- Job: carries a robot's cables through the middle of its greased shoulder gearbox and keeps the grease off them.
- Datum: the turret's joint face, positive toward the arm.
- Arm side: the pipe is fixed to the arm's hub, whose seat lies at +164 mm round a 45 mm hole. The seat is free out to 140 mm across.
- Turret side: a lip seal for a 45 mm shaft sits at −57 to −49. Behind it, a 46 mm hole runs on to −64.
- Between them spins a hollow gear of 48 mm bore.
- Motion: 225° in all, at up to 180°/s.
- Cables: each mouth takes a push-in bush with a 1.5 mm wall and a 4 mm collar; on the turret side the collar must stay inside the 46 mm hole. At least 34 mm must remain clear.
- 200 a year.

The seal and the hub hole set the outside: 44.92 mm, which slides into the hub and clears the spinning gear by 1.5 mm all round. A 3 mm wall leaves a 39 mm bore, or 36 mm inside the bushes.

The pipe starts at −59.5, which is 2.5 mm past the seal. The bush's 4 mm collar then ends at −63.5, still inside the turret's wall.

At the arm end, a flange 71 mm across and 5 mm thick lies on the hub's seat, held by four M5 screws on a 59 mm circle. The pipe goes in from the arm side, so the flange is also its stop. Flange sealant under it holds back the grease that creeps along the pipe through the hub's hole.

It is turned from C45 hollow bar, which saves boring out 228.5 mm of solid. At 180°/s the seal's lip rubs at only 0.07 m/s. Turning marks would still wear the lip and let grease past, so the pipe is ground where the seal runs, to Ra 0.2 to 0.8 µm and without spiral marks. The bore is chamfered at both mouths to start the bushes, and the outer edge by 1 mm to spare the seal as the pipe goes in.

The part in CadQuery (millimetres):

```python
"""Shoulder cable pipe."""

import cadquery as cq

LEAD_IN = 0.5
SLIP = 0.04  # off a spigot's diameter
CLEAR = {3: 3.4, 4: 4.5, 5: 5.5, 6: 6.6, 8: 9, 10: 11, 12: 13.5, 16: 17.5, 20: 24}

HEIGHT, FLOOR, PIPE = 135, 29, 45
WALL_H = 64
PIPE_WALL, PIPE_FLANGE, PIPE_START = 3, 5, 4.5 - WALL_H

end, bore = HEIGHT + FLOOR, PIPE - 2 * PIPE_WALL

pipe = (
    cq.Workplane("XY", origin=(0, 0, PIPE_START))
    .circle(PIPE / 2 - SLIP)
    .extrude(end - PIPE_START)
    .faces(">Z")
    .workplane()
    .circle((PIPE + 26) / 2)
    .extrude(PIPE_FLANGE)
    .faces(">Z")
    .edges()
    .chamfer(LEAD_IN)
    .faces(">Z")
    .workplane()
    .hole(bore)
)
pipe = pipe.faces("<Z").edges().chamfer(1)
pipe = pipe.faces(">Z").edges(cq.selectors.RadiusNthSelector(0)).chamfer(2)
pipe = (
    pipe.faces(">Z")
    .workplane(origin=(0, 0, end + PIPE_FLANGE))
    .polarArray((PIPE + 14) / 2, 45, 360, 4)
    .hole(CLEAR[5], PIPE_FLANGE)
)

result = pipe
```
